Two electrical cabinets stand on a tractor, each with double doors outside and a removable back plate. Design the cabinet's end wall, so that one design serves both ends; 100 a year.

Heights are from the wall's middle. Floor and top plate leave 979 between them, and are 840 long. Front and back faces are 545 apart. At the front, door hinges are fixed with M5 screws at heights ±360 and ±400, 16 in from the wall's outer face. The doors close on a soft seal 12 wide, whose inner edge lies 61 in from that face. At the back, M6 screws at heights 0 and ±420, 22 in, hold a plate that weighs about 120 kg with its units.

A door weighs 11 kg. Expect field shaking of 3 g, rain and hosing. Inside, the wall needs a flat face for brackets.

The wall needs an edge to hang doors on in front, one to hold the back plate behind, and a flat between. A channel bent from one sheet gives all three without a corner weld for water to find. S235 of 3 mm bends to an outer radius of 6 and welds to floor and top.

The front flange is 62 wide: it takes the hinge screws, and carries the seal's full 12 just inside its free edge. The back flange is 42. Laid on it dry, with screws 420 apart, the back plate would let a hose drive water in to the live units. So before the plate goes on, a 6 wide bead of non-hardening sealant is laid all round: on the flanges between screw holes and free edge, where 15 is free, and along the edges of floor and top. The top's edge is only 3 thick, so there half of the bead lies below it, and fills the corner as the plate goes on. Along floor and top no screw presses the plate on between the two walls' screws, 796 apart, so hosing after a shaking test must show that the bead holds there. It is renewed whenever the plate comes off. The threads of hinge and back screws open into the cabinet outside the seals, so they are filled with thread-locking adhesive.

Sheet of 3 mm is thin for threads, so nuts are pressed into round holes: four of 6.4 for the M5, three of 8.7 for the M6. At 3 g the back plate pulls with 3.5 kN, or 600 N on each of the six screws that two walls offer.

All holes lie evenly about the middle height. Turned upside down, the wall becomes the opposite end, so there is no left and right.

The part in CadQuery (millimetres):

```python
"""Cabinet side. About its own middle height, so that it serves both ends of the cabinet.
x is from the tractor's middle, with the wall's front at 1206; y is from the cabinet's middle, with the wall's outer face at 420."""

import cadquery as cq

DECK_Z = 1330
DECK_T = 8
DECK = DECK_Z + DECK_T
CAB_BACK, CAB_FRONT, CAB_Y, CAB_TOP, CAB_T, CAB_PLATE = 661, 1206, 420, 2325, 3, 8
CAB_LOW = DECK + CAB_PLATE
CAB_H = CAB_TOP - CAB_LOW
BACK_SCREW_Y = 398
BACK_SCREW_ZS = (-420, 0, 420)
STILE = 62
BACK_LIP = 42  # leaves 15 between screw holes and free edge, for a 6 wide bead of sealant under the back plate
HINGE_Z = 380
HINGE_SCREW = (404, 20)


def both(size, middle=0):
    return (middle - size, middle + size)


CLINCH_HOLE = {5: 6.4, 6: 8.7}
HINGE_SCREWS = [(HINGE_SCREW[0], z + dz) for z in both(HINGE_Z) for dz in both(HINGE_SCREW[1])]

bend = 2 * CAB_T
side = (
    cq.Workplane("XY", origin=(0, 0, -CAB_H / 2))
    .polyline([
        (CAB_FRONT, CAB_Y - STILE),
        (CAB_FRONT, CAB_Y),
        (CAB_BACK, CAB_Y),
        (CAB_BACK, CAB_Y - BACK_LIP),
        (CAB_BACK + CAB_T, CAB_Y - BACK_LIP),
        (CAB_BACK + CAB_T, CAB_Y - CAB_T),
        (CAB_FRONT - CAB_T, CAB_Y - CAB_T),
        (CAB_FRONT - CAB_T, CAB_Y - STILE),
    ])
    .close()
    .extrude(CAB_H)
    .edges("|Z and >>Y[-2]").fillet(bend - CAB_T)
    .edges("|Z and >Y").fillet(bend)
)

hinge_holes = (
    cq.Workplane("YZ", origin=(CAB_FRONT, 0, 0))
    .pushPoints(HINGE_SCREWS)
    .circle(CLINCH_HOLE[5] / 2)
    .extrude(-CAB_T)
)
back_holes = (
    cq.Workplane("YZ", origin=(CAB_BACK, 0, 0))
    .pushPoints([(BACK_SCREW_Y, z) for z in BACK_SCREW_ZS])
    .circle(CLINCH_HOLE[6] / 2)
    .extrude(CAB_T)
)

result = side.cut(hinge_holes).cut(back_holes)
```
